The back half of a current transformer's insulating case must hold a plug round a live 100 °C bar against 300 N rearward and 8 Nm of twist; 60,000 are needed a year. From the bar's axis and the seam plane, z rearwards, the polycarbonate front half has an 86 x 88 mm rim, rebated 1.0 to 2.1 mm in from its edge and 1.2 mm deep, and a centre tube ending at z = 13.4; the plug has a shoulder of radius 15.2 at z = 25, a neck of radius 13.1, four notches 5.2 mm wide and 2.7 mm deep in the shoulder, and two opposite noses 5.2 mm wide, out to radius 17.7 up to z = 22.1. A 27 N spring holds the plug back; pushed 3 mm forward, it turns, and the noses must be stopped after a quarter turn. A coil pad needs a flat wall at z = 22, a terminal deck 52 mm wide hooks under the top wall up to z = 15.3, and panel feet bring 12 x 1.5 mm tongues at x = ±28.2.

The front half is polycarbonate, so flame-retardant polycarbonate lets me weld the two for good. A 0.9 mm tongue enters the rebate and carries a 0.3 mm ridge that melts; a second ridge joins the centre tubes.

The shell is injection moulded along the bar's axis, with 2 mm walls and 1° of draft. The window has a radius of 13.3 mm, and its lip stops the plug's shoulder. Behind the raised rings the wall is 2.4 mm thick to take the push.

Four keys, 5 mm wide and 2.5 mm high, enter the notches. They overlap the shoulder by 1.8 mm, so 8 Nm gives 8000 / (4 × 14.3 × 1.8 × 2.5) = 31 MPa if shared evenly. Two quarter windows in the tube let the noses travel, and their sides stop them.

The foot slots narrow with draft, and small ribs grip the tongue. More crush ribs wedge the deck's rails.

The part in CadQuery (millimetres):

```python
"""Rear shell."""

from math import radians, tan
import cadquery as cq

DRAFT = 1
SLOPE = tan(radians(DRAFT))
PLAY = 0.2
WALL, INSIDE_R = 2, 0.5
CASE_W, CASE_H, FACE, CASE_R, EDGE_R = 86, 88, 24, 6, 0.7
BOSS, WINDOW_R = 27, 13.3
RINGS = [(26.3, FACE), (25.2, 25.5), (19.8, 25.5), (18.8, 26.7), (16.5, 26.7), (16.3, BOSS)]  # radius, height
HUB_R, HUB_T = 24, 2.4  # the wall behind the rings takes a push on the bar
FIELD_DEPTH = 0.5
MARK, MARK_X, MARK_UP = 4.7, 26.4, 30.8
PANEL_W, PANEL_H, PANEL_UP = 17.4, 9, -35
FOOT_X, FOOT_UP, FOOT_W, FOOT_H = 28.2, -42, 12.7, 2
STEM_W, STEM_H, GRIP_X, GRIP_R = 2.8, 4.9, 4.2, 0.5
FOOT_DEPTH, FOOT_WALL = 12, 1.5
TUBE_IN, TUBE_OUT, LEAD_IN = 15.4, 17.9, 0.6  # radii at the root
TONGUE_W, TONGUE_H, DIRECTOR = 0.9, 1.2, 0.3
MOUTH_W, MOUTH_D = 52, 31  # opening under the deck
CRUSH, CRUSH_R, CRUSH_L = 0.15, 0.5, 14  # ribs that bite on the deck's rails
LIP = BOSS - WALL
NOZZLE = 5.2
NOZZLE_Y = 16.4
KEY_W, KEY_H, RELEASE = 5, 2.5, 3
TUBE_JOINT = NOZZLE_Y - RELEASE  # the front tube's end stops the push
RAIL_GAP = WALL + 0.5
RAIL_L = MOUTH_D - 2 * PLAY


def level(z):
    """A horizontal workplane at height z."""
    return cq.Workplane("XY", origin=(0, 0, z))


def rounded(width, depth, corner):
    """A rectangle with round corners."""
    return cq.Sketch().rect(width, depth).vertices().fillet(corner)


def turned(*points):
    """A profile of (radius, height) points, revolved about the Z axis."""
    return cq.Workplane("XZ").polyline(points).close().revolve(360, (0, 0, 0), (0, 1, 0))


def cones(points, z, bottom, top, height):
    """Upright cones that stand at height z."""
    cone = cq.Solid.makeCone(bottom, top, height)
    return level(z).pushPoints(points).eachpoint(lambda loc: cone.moved(loc), True)


def hood(width, depth, corner, height, edge):
    """A drafted block with round corners and a rounded top edge."""
    block = cq.Workplane("XY").placeSketch(rounded(width, depth, corner)).extrude(height, taper=DRAFT)
    return block.faces(">Z").edges().fillet(edge)


def foot_slot(z, depth, grow=0):
    """The inverted T that takes a panel foot's 12 x 1.5 tongue, at both lower corners."""
    def bars(width, height):
        w, h = width + 2 * grow, height + 1.5 * grow
        y = FOOT_UP - grow / 2 + h / 2
        return level(z).pushPoints([(-FOOT_X, y), (FOOT_X, y)]).rect(w, h).extrude(-depth, taper=DRAFT)

    return bars(FOOT_W, FOOT_H).union(bars(STEM_W, STEM_H))


def weld_step(z, height, taper, grow=0):
    """The step round the rim that locates the shells for welding."""
    def block(inset, angle):
        outline = rounded(CASE_W - 2 * inset, CASE_H - 2 * inset, CASE_R - inset)
        return level(z).placeSketch(outline).extrude(-height, taper=angle)

    return block(WALL - TONGUE_W - grow, taper).cut(block(WALL + grow, -taper))


root, tip = RINGS[1][1] - HUB_T, TUBE_JOINT
tip_in, tip_out = TUBE_IN + SLOPE * (LIP - tip), TUBE_OUT - SLOPE * (root - tip)

body = (
    hood(CASE_W, CASE_H, CASE_R, FACE, EDGE_R)
    .union(turned((0, FACE), *RINGS, (0, BOSS)))
    .cut(hood(CASE_W - 2 * WALL, CASE_H - 2 * WALL, CASE_R - WALL, FACE - WALL, INSIDE_R))
    .cut(turned((0, FACE - WALL), (HUB_R + 1, FACE - WALL), (HUB_R, root), (0, root)))
)

# Centre tube and the lip that keeps the bar holders in
body = body.union(turned((0, tip), (tip_out, tip), (TUBE_OUT, root), (0, root)))
body = body.cut(turned(
    (0, tip), (tip_in + LEAD_IN, tip), (tip_in - SLOPE * LEAD_IN, tip + LEAD_IN), (TUBE_IN, LIP),
    (WINDOW_R + SLOPE * WALL, LIP), (WINDOW_R, BOSS), (0, BOSS),
))

# Foot slots, each with two ribs that grip the foot
body = body.union(foot_slot(FACE - WALL, FOOT_DEPTH + FOOT_WALL - WALL, FOOT_WALL))
body = body.cut(foot_slot(FACE, FOOT_DEPTH))
grips = [(sx * FOOT_X + gx * GRIP_X, FOOT_UP + FOOT_H + GRIP_R - PLAY) for sx in (-1, 1) for gx in (-1, 1)]
body = body.union(cones(grips, FACE - FOOT_DEPTH, GRIP_R + SLOPE * FOOT_DEPTH, GRIP_R, FOOT_DEPTH))

# Sunk fields for the two terminal marks, and a sunk panel low on the face
body = body.cut(
    level(FACE).pushPoints([(-MARK_X, MARK_UP), (MARK_X, MARK_UP)]).rect(MARK, MARK).extrude(-FIELD_DEPTH)
)
body = body.cut(level(FACE).center(0, PANEL_UP).rect(PANEL_W, PANEL_H).extrude(-FIELD_DEPTH))

# A tongue whose ridge melts in the ultrasonic weld
body = body.union(weld_step(0, TONGUE_H, DRAFT))
body = body.union(weld_step(-TONGUE_H, DIRECTOR, 40, -PLAY / 2))

# A second ridge welds the tubes together, which ties the walls against pads and spring
ridge_r = tip_in + LEAD_IN + 2 * PLAY
ridge_tip = DIRECTOR - DIRECTOR / tan(radians(55))
body = body.union(turned(
    (ridge_r - DIRECTOR, tip), (ridge_r + DIRECTOR, tip),
    (ridge_r + ridge_tip, tip - DIRECTOR), (ridge_r - ridge_tip, tip - DIRECTOR),
))

# Quarter windows in the tube, whose sides stop the holders' nozzles
window_h = LIP - KEY_H - PLAY - tip + DIRECTOR
for s in (-1, 1):
    window = (
        level(tip - DIRECTOR)
        .center(s * (NOZZLE / 2 - TUBE_OUT), s * (TUBE_OUT - NOZZLE / 2))
        .rect(2 * (TUBE_OUT + PLAY), 2 * (TUBE_OUT + PLAY))
        .extrude(window_h, taper=DRAFT)
    )
    body = body.cut(window.intersect(level(tip - DIRECTOR).circle(TUBE_OUT + 1).extrude(window_h)))

# Keys that lock the plug
key_l = WALL + 2 * PLAY
body = body.union(
    level(LIP)
    .polarArray(WINDOW_R + PLAY / 2 + key_l / 2, 0, 360, 4)
    .rect(key_l, KEY_W)
    .extrude(-KEY_H, taper=DRAFT)
)

# Mouth for the deck
body = body.cut(
    level(-WALL)
    .center(0, CASE_H / 2)
    .rect(MOUTH_W + 5 * PLAY, 4 * WALL)
    .extrude(WALL + MOUTH_D / 2, taper=DRAFT)
)

# Crush ribs that wedge each rail of the deck from the side, from above and at its end
side, flange, web, sunk = MOUTH_W / 2, CASE_H / 2 - RAIL_GAP, (CASE_H - RAIL_GAP) / 2, CRUSH_R - CRUSH
for x, y in (side + sunk, web), (side + WALL / 2 + PLAY, flange + sunk):
    body = body.union(
        cones([(-x, y), (x, y)], (RAIL_L - CRUSH_L) / 2, CRUSH, 2 * CRUSH_R - CRUSH, CRUSH_L)
    )
end_x = (MOUTH_W - WALL) / 2
body = body.union(
    cones([(-end_x, web), (end_x, web)], RAIL_L / 2 - CRUSH, CRUSH_R / 2, CRUSH_R + PLAY, CRUSH_R)
)

result = body
```
